Side plate of a drone's leg retract. It joins leg pivot, crank and servo to an aluminium base. Positions are outboard and up from the leg's pivot, in mm.

- Pivot shaft, held by an M3 screw: (0, 0), 164 N.
- Base: M3 screws at (15, 39) and (60, 39), up to 176 N; its top is at 43.
- A 12 mm rail passes at (0, 35).
- Crank hub, 9.9 mm, turns in the plate through 135° at (47, 1), about 200 N.
- Crank stop, an M3 screw: (42.4, -21.5), 86 N.
- Servo brackets, M2.5 screws: (13, 3.8), (13, 9.2), (61, 3.8), (61, 9.2).
- Circuit board, 2.2 mm tapping screws: (14.2, 18.5) and (62.8, 29.5).
- The deck lies at 50. Loads are from a hard landing.
- 6,000 a year, outdoors.

Everything here lies in one plane, so a flat plate does it: 2 mm phenolic laminate, drilled and routed. It is light, and it insulates the circuit board's screws.

The landing forces at pivot, crank and stop nearly cancel, but they act on different lines: they turn the plate on its base with 6.85 N m and lift it with 47 N. The base's two screws stand 45 mm apart, so the outer one takes 6850 / 45 + 47 / 2 = 176 N. What counts is pressure in the holes. That screw bears with 176 / (3 × 2) = 29 MPa, the pivot's screw with 164 / (3 × 2) = 27 MPa, the stop with 14 MPa and the crank's hub with 10 MPa. The hub runs straight in a 10.1 mm hole: it turns only for each leg stroke, so a bearing is not needed.

Screw holes are 3.2 and 2.7 mm. The rail's hole is 12.3 mm, so that the base locates the rail and the plate does not. It lies 0.1 mm low, which leaves only 0.05 mm over the rail. The rail goes in after the plate is screwed on, and still passes if the plate sits another 0.1 mm low on its screws, for it has 0.1 mm of play all round in the base. The outline follows the holes: it drops below the crank to reach the stop and is cut away under the leg's pivot.

CAD program (build123d, mm):

```python
"""Servo plate. X is outboard from the drone's middle and Y is up from the ground; the leg's pivot lies at (77, 361)."""

import math
from build123d import *

PLATE = 2
FREE = {2.5: 2.7, 3: 3.2, 4: 4.2}
RAIL_X = 77
RAIL_Z = 396
RAIL_D = 12
LEG_Z = 361
SPLAY = 24
OVER_CENTRE, STOP_AT, STOP_D = 6, 21, 5.5  # the lower stop is a screw's head beside the crank
BASE_TOP = 404
PLATE_END = 143
BASE_SCREWS = ((92, 400), (137, 400))
CRANK_AXIS = (124, 362)
CRANK_L = 27
CRANK_HUB_D = 9.9
LINK_PIN = (-18.5, -51)
SERVO_X = -10
SERVO_HOLES = (48, 10)
CRANK_ENDS = (6.5, 5)
GEAR_BOARD_AT = (115.5, 385)
GEAR_HOLES = ((24.3, -5.5), (-24.3, 5.5))


def outline(*corners, on=Plane.XY):
    """A polygon from corners (u, v) or (u, v, radius)."""
    points = [c[:2] for c in corners]
    if sum(a[0] * b[1] - a[1] * b[0] for a, b in zip(points, points[1:] + points[:1])) < 0:
        points.reverse()
    with BuildSketch() as sketch:
        Polygon(*points, align=None)
        for u, v, radius in (c for c in corners if len(c) == 3):
            fillet(sketch.vertices().sort_by_distance((u, v, 0))[0], radius)
    return on * sketch.sketch


def discs(d, *centres, on=Plane.XY):
    with BuildSketch() as sketch:
        with Locations(*(centres or [(0, 0)])):
            Circle(d / 2)
    return on * sketch.sketch


LEG_PLACE = Pos(RAIL_X, 0, LEG_Z) * Rot(0, -SPLAY, 0)
STRETCHED = (LEG_PLACE * Pos(LINK_PIN[0], 0, LINK_PIN[1])).position - Vector(CRANK_AXIS[0], 0, CRANK_AXIS[1])
CRANK_DOWN = math.degrees(math.atan2(STRETCHED.Z, STRETCHED.X)) + OVER_CENTRE
CRANK_FLANK = math.degrees(math.acos((CRANK_ENDS[0] - CRANK_ENDS[1]) / CRANK_L))
CRANK_STOP = tuple(Vector(CRANK_AXIS) + Vector(CRANK_ENDS[0] + STOP_D / 2, -STOP_AT).rotate(Axis.Z, CRANK_DOWN + CRANK_FLANK))[:2]
SERVO_SCREWS = [(CRANK_AXIS[0] + SERVO_X + sx * SERVO_HOLES[0] / 2, CRANK_AXIS[1] + sz * SERVO_HOLES[1] / 2) for sx in (1, -1) for sz in (1, -1)]
BRACKET_ROOT = (2.8, 8.2)  # heights of a servo bracket's two screws over the crank's axis
ROOT_SCREWS = [(x, CRANK_AXIS[1] + z) for x, _ in SERVO_SCREWS[::2] for z in BRACKET_ROOT]
GEAR_SCREWS = [(GEAR_BOARD_AT[0] - x, GEAR_BOARD_AT[1] + y) for x, y in GEAR_HOLES]
corners = [(118, 332, 4), (PLATE_END, 362, 4)]
screws = ROOT_SCREWS + GEAR_SCREWS

with BuildPart() as part:
    with BuildSketch():
        add(outline((67, BASE_TOP, 2), (70, 357, 6), (79, 352, 4), (90, 328, 4), *corners, (PLATE_END, BASE_TOP, 1)))
        add(discs(FREE[3], *BASE_SCREWS, (RAIL_X, LEG_Z)), mode=Mode.SUBTRACT)
        add(discs(RAIL_D + 0.3, (RAIL_X, RAIL_Z - 0.1)), mode=Mode.SUBTRACT)
        add(discs(CRANK_HUB_D + 0.2, CRANK_AXIS), mode=Mode.SUBTRACT)
        if screws:
            add(discs(FREE[2.5], *screws), mode=Mode.SUBTRACT)
            add(discs(FREE[3], CRANK_STOP), mode=Mode.SUBTRACT)
    extrude(amount=PLATE)

result = part.part
```
